The head of a camera robot is a frame of paired 38 mm tubes, 170 mm apart, and one clamp design should serve all seven places where a pair is held. Depending on the place, it is screwed by one edge to a plate, or by its face to the edge of another clamp, each time with two M6 screws 104 mm apart. Two of the seven carry the tilt drive on their faces, with four M8 screws at 72 × 32 mm. Crews slide those two along the tubes without tools; the rest are set with a key. Tilt torque and a hard stop together try to slide a clamp along each tube with about 600 N. Forty-two a year, in a dry studio.

One part for seven places means that it carries every hole pattern, and the places simply use what they need. That costs a few drilled holes but gives one set-up and one spare for all 42 a year. It is milled from 6061-T6 and anodised, 240 × 56 × 30 mm.

The two bores are 38.1 mm, and a 2 mm slit runs from each to the end of the block. An M6 screw crosses each slit 26 mm from the tube's centre. At 3 kN of screw force and a friction of 0.15 on both halves, a tube holds 0.9 kN, even without counting the leverage. The same hole takes a cap screw or the stud of a hand lever.

One long edge has the M6 threads and the face has matching clearance holes, so clamps can be crossed and screwed to each other. A 52 × 40 mm window takes out idle metal between the hole groups.

The part in FreeCAD (millimetres):

```python
"""Large clamp."""

import FreeCAD as App
import Part
from FreeCAD import Vector

Y, Z = Vector(0, 1, 0), Vector(0, 0, 1)
SIDES = (1, -1)
PITCH = {3: 0.5, 4: 0.7, 5: 0.8, 6: 1, 8: 1.25, 10: 1.5, 12: 1.75, 16: 2, 24: 3}  # ISO 261 coarse
CLEAR = {3: 3.4, 4: 4.5, 5: 5.5, 6: 6.6, 8: 9, 10: 11, 12: 13.5}  # ISO 273 medium
COUNTERBORE = {3: 6.5, 4: 8, 5: 10, 6: 11, 8: 15, 10: 18, 12: 20}
LEAD_IN = 0.5


def spot(x, y, z, normal=Z):
    """A place, with the normal of the face that it lies on."""
    return Vector(x, y, z), normal


def grid(dx, dy, z=0):
    """The corners of a rectangle about the origin."""
    return [spot(a, b, z) for a in sorted({-dx / 2, dx / 2}) for b in sorted({-dy / 2, dy / 2})]


def lifted(places, by):
    """The same places, moved along their own normals."""
    return [(point + normal * by, normal) for point, normal in places]


def block(x0, x1, y0, y1, z0, z1):
    corner = Vector(min(x0, x1), min(y0, y1), min(z0, z1))
    return Part.makeBox(abs(x1 - x0), abs(y1 - y0), abs(z1 - z0), corner)


def drill(places, d, depth):
    return [Part.makeCylinder(d / 2, depth, point, normal * -1) for point, normal in places]


def tap_blind(places, m, depth):
    """The thread at its major diameter, and the core hole three pitches deeper."""
    return drill(places, m - PITCH[m], depth + 3 * PITCH[m]) + drill(places, m, depth)


def counterbore(places, m, sink, depth):
    return drill(places, CLEAR[m], depth) + drill(places, COUNTERBORE[m], sink)


def seat(places, d, depth):
    """A bore that fits, with its lead-in."""
    return drill(places, d, depth) + [
        Part.makeCone(d / 2 + LEAD_IN, d / 2, LEAD_IN, point, normal * -1) for point, normal in places
    ]


def rounded_block(x0, x1, y0, y1, z0, z1, radius):
    """A block with round upright edges."""
    box = block(x0, x1, y0, y1, z0, z1)
    upright = [e for e in box.Edges if abs(e.tangentAt(e.FirstParameter).z) > 0.9]
    return box.makeFillet(radius, upright)


MODULE_SCREW_X = 36
MODULE_SCREW_Z = 16
TUBE_X = 85
LARGE_TUBE = 38
SMALL_TUBE = 30
CLAMP_SCREW_X = 52
SLIT = 2
CLAMP_SIZE = {LARGE_TUBE: (240, 56, 30), SMALL_TUBE: (232, 46, 24)}


def clamp_screws(tube):
    """Across the slits, from the -y edge, as seen at the floors of their counterbores."""
    return [spot(s * (TUBE_X + tube / 2 + 7), -16, 0, Y * -1) for s in SIDES]


def twin_clamp(tube, window):
    """Grips two tubes. Its +y edge is tapped for a plate, or for a second clamp across it."""
    long, wide, thick = CLAMP_SIZE[tube]
    body = rounded_block(-long / 2, long / 2, -wide / 2, wide / 2, -thick / 2, thick / 2, 3)
    cuts = seat([spot(s * TUBE_X, 0, thick / 2) for s in SIDES], tube + 0.1, thick)
    cuts.append(rounded_block(-window, window, 8 - wide / 2, wide / 2 - 8, -thick / 2, thick / 2, 8))
    cuts += drill(grid(2 * CLAMP_SCREW_X, 0, thick / 2), CLEAR[6], thick)
    cuts += tap_blind([spot(s * CLAMP_SCREW_X, wide / 2, 0, Y) for s in SIDES], 6, 15)
    cuts += counterbore(lifted(clamp_screws(tube), wide / 2 - 16), 6, wide / 2 - 16, wide / 2)
    cuts += tap_blind(lifted(clamp_screws(tube), -16), 6, 18)
    for s in SIDES:
        cuts.append(block(s * TUBE_X, s * long / 2, -SLIT / 2, SLIT / 2, -thick / 2, thick / 2))
    for tool in cuts:
        body = body.cut(tool)
    return body


clamp = twin_clamp(LARGE_TUBE, 26)
for hole in drill(grid(2 * MODULE_SCREW_X, 2 * MODULE_SCREW_Z, 15), CLEAR[8], 30):
    clamp = clamp.cut(hole)

result = clamp.removeSplitter()
Part.show(result)
```
